On each side of a serving robot's round base, four screws hold the skirt's two halves. We need a strip that hides them and pulls off without a tool. The two sides mirror each other; 4,000 strips a year.

For the left side, measure from the robot's axis and the floor, y to the rear. The strip fills a notch from y = 0 to 28 and z = 66 to 286, whose rear corners have a 10 mm radius; the front half's edge is at y = −0.25. Outside it continues the skirt's radius of 250. Behind it, tabs end at x = 246, and on them at y = 14 stand M3 heads, 5.7 wide and 1.65 high, at z = 144, 164, 252 and 274. A 2 mm steel post, its outer face at x = 244, holds rubber grommets of 3.5 mm bore at y = 14, z = 124 and 228.

One mould should serve both sides. The notch and the grommets are symmetrical about z = 176 mm, so a strip that is symmetrical there too fits the other side when turned end over end.

It is moulded in ABS like a shallow lid, 219 mm high, with its outside on the skirt's radius. Gaps are 0.5 mm at the rear and 1 mm at the front. Two tapered pegs, 4 mm thick near the tip, push into the 3.5 mm grommets. The rubber grips them, and a pull frees them. A plain edge would give fingers no hold for that pull: the strip lies flush with the skirt, its front edge is 3.8 mm deep, and the gap there is only 1 mm. So the front edge has a notch right through it, 20 mm high, 6 mm deep toward the rear and centred on z = 176. It opens into the channel described below, so a fingernail gets behind the wall; it stops over 4 mm short of the screw heads, and the strip stays symmetrical.

The screw heads are not symmetrical, so one long channel in the back takes them all, whichever way up the strip sits. Room is short here. The channel is 1.5 mm deep and leaves a wall of only 1.4 mm at its rear edge, yet it clears the heads by just 0.05 mm. The fit over the heads has to be tried on the first mouldings.

The model, in CadQuery:

```python
"""Seam cover."""

import cadquery as cq

GAP = 0.5
DRAFT = 1
BASE_R = 250
SEAM_Z = 305
COVER_W, COVER_Z, COVER_H, COVER_R, COVER_T = 28, 176, 220, 10, 1.8
COVER_X = 246.2
PULL_DEPTH, PULL_H, PULL_R = 6, 20, 3  # the finger notch in the front edge
PEG_Z = (COVER_Z - 52, COVER_Z + 52)
PEG_D = 4
TAB_X = 244
SHEET_T = 2


def rounded(size, radius):
    return cq.Sketch().rect(*size).vertices().fillet(radius)


def cover_channel():
    """The hollow in the seam cover's back, which takes the screws' heads."""
    return (
        cq.Workplane("YZ", origin=(COVER_X, COVER_W / 2 - 2, COVER_Z))
        .placeSketch(rounded((19, COVER_H - 5), 5))
        .extrude(BASE_R - COVER_T - GAP - COVER_X)
    )


front, back = 1.5 * GAP, COVER_W - GAP
half_h, corner_r = COVER_H / 2 - GAP, COVER_R - GAP
cover = (
    cq.Workplane("YZ", origin=(COVER_X, 0, COVER_Z))
    .moveTo(front, -half_h)
    .lineTo(back - corner_r, -half_h)
    .tangentArcPoint((corner_r, corner_r))
    .lineTo(back, half_h - corner_r)
    .tangentArcPoint((-corner_r, corner_r))
    .lineTo(front, half_h)
    .close()
    .extrude(5, taper=DRAFT)
    .intersect(cq.Workplane("XY").circle(BASE_R).extrude(SEAM_Z))
    .cut(cover_channel())
)

# The finger notch opens into the channel, and widens outward for the mould
notch = (
    cq.Workplane("YZ", origin=(COVER_X, front, COVER_Z))
    .placeSketch(rounded((2 * PULL_DEPTH, PULL_H), PULL_R))
    .extrude(5, taper=-DRAFT)
)
cover = cover.cut(notch)

root, tip = BASE_R - COVER_T, TAB_X - SHEET_T - 2
for z in PEG_Z:
    peg = (
        cq.Workplane("XY", origin=(0, COVER_W / 2, z))
        .polyline([
            (root, 0),
            (root, (PEG_D + 0.2) / 2),
            (tip, PEG_D / 2),
            (tip - 1.5, (PEG_D - 1.5) / 2),
            (tip - 1.5, 0),
        ])
        .close()
        .revolve(360, (0, 0), (1, 0))
    )
    cover = cover.union(peg)

result = cover
```
